Three small brackets tie the plastic skirt of a mobile robot to a steel deck, and each carries less than 20 N of it. The datum is the corner where the skirt's inner face meets the deck's top: from there the skirt rises leaning inward by 11.8 degrees, on a curve of about 267 mm radius, with a 4.5 mm screw hole 13 mm up the slope, and the deck has an M4 thread about 22 mm inward. Formed skirts vary by a millimetre or so, the screw through the skirt is driven from outside when nobody can reach behind it, and disinfectant may drip on the joint. That makes 600 brackets a year.

Nobody can hold a nut behind the skirt, so the bracket has to bring its own thread. I cut it from 3 mm DC01, bend it once, tumble it and zinc plate it.

The foot is 32 mm long and the leg 22 mm, both 20 mm wide. The leg leans in by the skirt's own 11.8 degrees, so the screw pulls two parallel faces together. A 5.4 mm hole, 13 mm up the leg, takes a pressed-in M4 nut. Its edge lies only 3 mm from the end of the bend, which would pull it oval, so I cut it at 4.5 mm, and after bending, before the zinc, I drill it to 5.2 mm and ream it to 5.4 mm. At 20 N the bend sees 20 x 13 / 30 = 9 MPa.

The foot has a slot with 3 mm of travel instead of a hole. The bracket moves out until its corners touch the curved skirt, and this takes up the forming scatter. Nobody reaches the foot's screw with the skirt on, so it is first left just snug, and the skirt's screw, driven from outside, draws the bracket out. Then the skirt comes off again and the foot is tightened. The slot's middle lies 22 mm from the corner, where a driver comes straight down past the leaning leg. The inner bend radius equals the sheet's thickness.

CAD program (build123d, mm):

```python
"""Skirt bracket."""

import math
from build123d import *

SKIRT_ROWS = [(206.4, 271, 254), (480, 214, 205)]
DECK_T = 3
UPPER_Z = 208
BRACKET_T, BRACKET_W, BRACKET_FOOT, BRACKET_H, BRACKET_HOLE, BRACKET_NUT = 3, 20, 32, 22, 22, 13
BRACKET_SET = 3
CLINCH = {4: (5.4, 7.9, 2), 6: (8.7, 11, 4)}  # self-clinching nuts: hole, body, height


def sin(degrees):
    return math.sin(math.radians(degrees))


def cos(degrees):
    return math.cos(math.radians(degrees))


def tan(degrees):
    return math.tan(math.radians(degrees))


DOWN = (Align.CENTER, Align.CENTER, Align.MAX)


def row_at(rows, z):
    """Radius and half width at height z, on the line or parabola through the rows."""
    return [sum(row[k] * math.prod((z - other[0]) / (row[0] - other[0]) for other in rows if other is not row) for row in rows) for k in (1, 2)]


def lean_at(rows, z, k=0):
    return math.degrees(math.atan(row_at(rows, z - 0.5)[k] - row_at(rows, z + 0.5)[k]))


UPPER_TOP = UPPER_Z + DECK_T
SKIRT_LEAN = lean_at(SKIRT_ROWS, UPPER_TOP)


def bracket_nut(lean):
    """The seat of the nut, on the inner face of a bracket's leg."""
    return Plane((-BRACKET_NUT * sin(lean), 0, BRACKET_NUT * cos(lean)), z_dir=(-cos(lean), 0, -sin(lean))).offset(BRACKET_T).location


lean = SKIRT_LEAN

out, up = Vector(cos(lean), sin(lean)), Vector(-sin(lean), cos(lean))
inner = Vector(-BRACKET_T * tan(45 + lean / 2), BRACKET_T)
with BuildPart() as part:
    with BuildSketch(Plane.XZ) as side:
        Polygon((-BRACKET_FOOT, 0), (0, 0), up * BRACKET_H, up * BRACKET_H - out * BRACKET_T, inner, (-BRACKET_FOOT, BRACKET_T), align=None)
        fillet(side.vertices().sort_by_distance((0, 0, 0))[0], 2 * BRACKET_T)
        fillet(side.vertices().sort_by_distance(inner)[0], BRACKET_T)
    extrude(amount=BRACKET_W / 2, both=True)
    with BuildSketch():
        with Locations((-BRACKET_HOLE, 0)):
            SlotCenterToCenter(BRACKET_SET, 4.5)
    extrude(amount=BRACKET_T, mode=Mode.SUBTRACT)
    with Locations(bracket_nut(lean)):
        Cylinder(CLINCH[4][0] / 2, BRACKET_T, align=DOWN, mode=Mode.SUBTRACT)

result = part.part
```
